Four of these carry the loose pan of a balance, 16,000 a year. Each stands in a guide of the pan support and lets the pan sink under overload.

Heights are from the support's spring seat, along the guide's axis. The guide is a 5.3 mm bore from −2.5 to +4 mm. A spring, 11 mm outside and 8.2 mm inside, stands on the seat. Held at 9.7 mm length it pushes with 47 N, all the time. The pan's stiffener rests at +11.5 mm and has a 9 mm hole, 2.5 mm deep, closed above by the pan's skin. The pan is put on by hand, up to 3 mm off. The housing's deck lies at −6 mm; the part must land on it after sinking 1.5 mm. A spill plate surrounds it with a 15 mm hole, up to +8 mm, and lifts off over it.

Pan loads reach 43 N in use and 75 N when leaned on. Static charge on the pan must drain to the support.

Charge has to drain and 16,000 a year are needed, so the buffer is moulded in a conductive polycarbonate. The mould parts through the axis, and collar and groove come free without slides.

A 5 mm shaft runs in the 5.3 mm bore. Its tip ends at −4.5 mm, 1.5 mm above the deck. A 12.5 mm collar rests on the spring and carries the stiffener; it passes the spill plate's hole with 1.25 mm to spare all round.

Above the collar a cone narrows from 8.5 to 2.5 mm. Its tip enters the 9 mm hole even when the pan comes down 3 mm aside, and its base then centres the pan within 0.25 mm. It stops 0.1 mm short of the pan's skin, so the load goes through the collar.

A groove 4 mm across takes a retaining clip under the support, which holds the preload. The spring pulls there with 47 / 12.6 = 3.7 MPa. That is low, but it never stops, so creep is to be tested.

The model, in OpenSCAD:

```openscad
// Buffer. Under overload its tip lands on the deck; the conductive plastic drains the pan's charge.
// Heights here are from the bench under the balance; the support's spring seat lies at z = 80.

$fn = 96;

DECK_Z = 74;
PAN_Z = 95;
PAN_T = 1;
OVERLOAD = 1.5;
STIFFENER_T = 2.5;
SOCKET_D = 9;
SUPPORT_T = 2.5;
SPRING_Z = 80;
SPRING_L = 9.7;

PAD_Z = SPRING_Z - SUPPORT_T;
BUFFER_TOP = PAN_Z - PAN_T - STIFFENER_T;

tip = DECK_Z + OVERLOAD;
clip = PAD_Z - 0.7;
collar = SPRING_Z + SPRING_L;
point = PAN_Z - PAN_T - 0.1;

rotate_extrude()
    polygon([
        [0, tip],
        [2.1, tip],
        [2.5, tip + 0.4],
        [2.5, clip],
        [2, clip],
        [2, clip + 0.9],
        [2.5, clip + 0.9],
        [2.5, collar],
        [6.25, collar + 0.05],
        [6.25, BUFFER_TOP - 0.05],
        [SOCKET_D / 2 - 0.25, BUFFER_TOP],
        [1.25, point],
        [0, point]
    ]);
```
